- Fixed half of a telescoping bar that holds a window opener's drive and passes its thrust to a bracket.
- Datum: x from the cable-end cap's outer face; y outdoors and z up from the centre line.
- Sleeve outside: bore 43.6 x 29.6 mm, corners R3.8.
- Drive cartridge: 25.9 mm wide, 39.2 mm tall, inserted from the cable end; M3 screws from below at (34.4, 3) and (69, 8). Its chain outlet sweeps the outdoor side up to x = 57, z -16.1 to -4.8.
- Bracket: 3 mm upright pin at (-3.5, 8.8), knuckle 37.6 mm long.
- Plastic cap over x 0 to 30 holds key and antenna; 2.2 mm screws outdoors at x = 16, z = 0.5 and 12.5.
- M4 lock screw outdoors at x = 374.5; inner parts end at x = 383.
- Far-cap tongues, 7 mm wide at y = 4.7, enter up to 26.5 mm, top and bottom.
- Slide pads, 5 mm, top and bottom at x = 330 and 375, y = -6.
- 150 N at x = 45; 139 N reaches the pin.
- 20,000 a year; white, and in view from the room.

One long section has to hold everything, so I extrude it in aluminium 6063-T6, saw it to 389.5 mm, then mill and drill it. Outside it is 43 x 29 mm, which leaves 0.3 mm a side in the sleeve. The 1.3 mm wall leaves 26.4 x 40.4 mm inside for the cartridge.

The thrust should not pass through the plastic cap. The top and bottom walls therefore run on to x = -6.5 as two ears, 7.6 mm wide. The chain pushes 10.5 mm below the centre line, so the lower ear takes three quarters of the 139 N, 104 N. On a 5.5 mm lever, where it begins to widen, that is about 41 MPa, against a yield strength of about 170 MPa.

The front wall starts only at x = 22, so key and antenna have no metal before them. The chain's slot is 12.8 mm high, ends at x = 58, and is open toward the cable end, so the drive slides in whole.

At the far end, notches 9 mm wide and 30 mm long let the tongues in at the shortest setting. Four countersunk holes take the pads. The front has six shallow grooves.

The model, in CadQuery:

```python
"""Inner housing. Origin and axes: the brief's datum."""

import cadquery as cq

BAR_H, BAR_D, BAR_R = 46, 32, 5  # sleeve and caps
SLEEVE_WALL, SLIDE_GAP = 1.2, 0.3
HOUSING_H, HOUSING_D, HOUSING_R = (size - n * (SLEEVE_WALL + SLIDE_GAP) for size, n in ((BAR_H, 2), (BAR_D, 2), (BAR_R, 1)))
HOUSING_WALL = 1.3
ROOM_Y = HOUSING_D / 2 - HOUSING_WALL
CAP_SEAT, HOUSING_END = 22, 383  # the housing's front wall begins under the cap and ends under the sleeve
GROOVES, GROOVE_PITCH, GROOVE_W, GROOVE_DEEP = 6, 2, 0.9, 0.25
EAR_L = 6.5
EAR_W = 7.6
EAR_R = 3
HOUSING_X = -EAR_L
EAR_ROOT = 4.7
CHANNEL_Y = 0.4
CHANNEL_R = 4
HOUSING_L = HOUSING_END - HOUSING_X
HINGE_OUT = 3.5
HINGE_Y = 8.8
HINGE_HOLE = 3.1
LOCK_X = 374.5
LOCK_SLOT = 4.4
PAD_XS = (330, 375)
PAD_Y = -6
PAD_D = 5
PAD_HEAD = 6.6
TONGUE_Y = 5
TONGUE_NOTCH_L, TONGUE_NOTCH_W, TONGUE_NOTCH_Y, NOTCH_R = 30, 9, TONGUE_Y - SLIDE_GAP, 3
CAP_SCREW_X, CAP_SCREW_ZS = 16, (0.5, 12.5)  # on the outdoor face
CHAIN_Z = -10.5
DRIVE_X = 54
SWIVEL_H = 11
SWIVEL_LOW, SWIVEL_HIGH = CHAIN_Z - SWIVEL_H / 2 - 0.1, CHAIN_Z + SWIVEL_H / 2 + 0.2  # bottom and top of the room that the drive's swivelling chain outlet takes
TIE_AT = ((-19.6, -7.8), (-19.6, 3))
DECK_SCREW_AT = (15, 8)
DRIVE_SCREW_AT = (TIE_AT[1], DECK_SCREW_AT)  # through the housing's floor into the drive, on both sides of the chain's exit
M3_CLEAR = 3.4
MOUTH_X1 = 4
EXIT_NOTCH = (DRIVE_X + MOUTH_X1, SWIVEL_LOW - 0.8, SWIVEL_HIGH + 0.7)  # end, bottom, top
PILOT_D = 1.8


def tube(height, depth, radius, wall):
    section = cq.Workplane("YZ", origin=(HOUSING_X, 0, 0))
    outside = section.rect(depth, height).extrude(HOUSING_L).edges("|X").fillet(radius)
    inside = section.rect(depth - 2 * wall, height - 2 * wall).extrude(HOUSING_L).edges("|X").fillet(radius - wall)
    groove_r = (GROOVE_W**2 / 4 + GROOVE_DEEP**2) / (2 * GROOVE_DEEP)
    grooves = (
        section.center(GROOVE_DEEP - groove_r - depth / 2, 0)
        .rarray(GROOVE_PITCH, GROOVE_PITCH, 1, GROOVES)
        .circle(groove_r)
        .extrude(HOUSING_L)
    )
    return outside.cut(inside).cut(grooves)


def housing_plan():
    """What stays of the extrusion, seen from above. Its front is cut away under the cap, for the keys and the antenna."""
    front, rear = HINGE_Y - EAR_W / 2, HINGE_Y + EAR_W / 2
    corners = [(CAP_SEAT, -BAR_D, 0), (CAP_SEAT, CHANNEL_Y, CHANNEL_R), (EAR_ROOT, CHANNEL_Y, 0), (EAR_ROOT, front, CHANNEL_R), (HOUSING_X, front, EAR_R),
               (HOUSING_X, rear, EAR_R), (EAR_ROOT, rear, CHANNEL_R), (EAR_ROOT, BAR_D, 0), (HOUSING_END, BAR_D, 0), (HOUSING_END, -BAR_D, 0)]
    plan = cq.Workplane("XY", origin=(0, 0, -BAR_H)).polyline([corner[:2] for corner in corners]).close().extrude(2 * BAR_H)
    for x, y, radius in corners:
        if radius:
            plan = plan.edges(cq.selectors.NearestToPointSelector((x, y, 0))).fillet(radius)
    return plan


end, bottom, top = EXIT_NOTCH
housing = tube(HOUSING_H, HOUSING_D, HOUSING_R, HOUSING_WALL).intersect(housing_plan())
housing = housing.cut(
    cq.Workplane("XY", origin=(-HINGE_OUT, HINGE_Y, -BAR_H)).circle(HINGE_HOLE / 2).extrude(2 * BAR_H)
)

# Chain exit, open to the end so that the drive slides in whole
housing = housing.cut(
    cq.Workplane("XZ", origin=(0, ROOM_Y - 0.3, 0))
    .center((end - 20) / 2, (bottom + top) / 2)
    .rect(end + 20, top - bottom)
    .extrude(-HOUSING_D)
    .edges("|Y")
    .fillet(NOTCH_R)
)

outdoor = cq.Workplane("XZ", origin=(0, ROOM_Y - 1, 0))
housing = housing.cut(
    outdoor.pushPoints([(CAP_SCREW_X, z) for z in CAP_SCREW_ZS]).circle(PILOT_D / 2).extrude(-HOUSING_D)
)
housing = housing.cut(
    cq.Workplane("XY").pushPoints([(DRIVE_X + x, y) for x, y in DRIVE_SCREW_AT]).circle(M3_CLEAR / 2).extrude(-BAR_H)
)
housing = housing.cut(outdoor.pushPoints([(LOCK_X, 0)]).circle(LOCK_SLOT / 2).extrude(-HOUSING_D))

# Room for the far cap's tongues at the shortest setting
housing = housing.cut(
    cq.Workplane("XY")
    .box(TONGUE_NOTCH_L + 10, TONGUE_NOTCH_W, 2 * HOUSING_H)
    .edges("|Z")
    .fillet(NOTCH_R)
    .translate((HOUSING_END + (10 - TONGUE_NOTCH_L) / 2, TONGUE_NOTCH_Y, 0))
)

for side in (1, -1):
    face = cq.Plane(origin=(0, 0, side * HOUSING_H / 2), xDir=(1, 0, 0), normal=(0, 0, side))
    housing = (
        housing.copyWorkplane(cq.Workplane(face))
        .pushPoints([(x, side * PAD_Y) for x in PAD_XS])
        .cskHole(PAD_D, PAD_HEAD, 90, depth=2 * HOUSING_WALL)
    )

result = housing
```
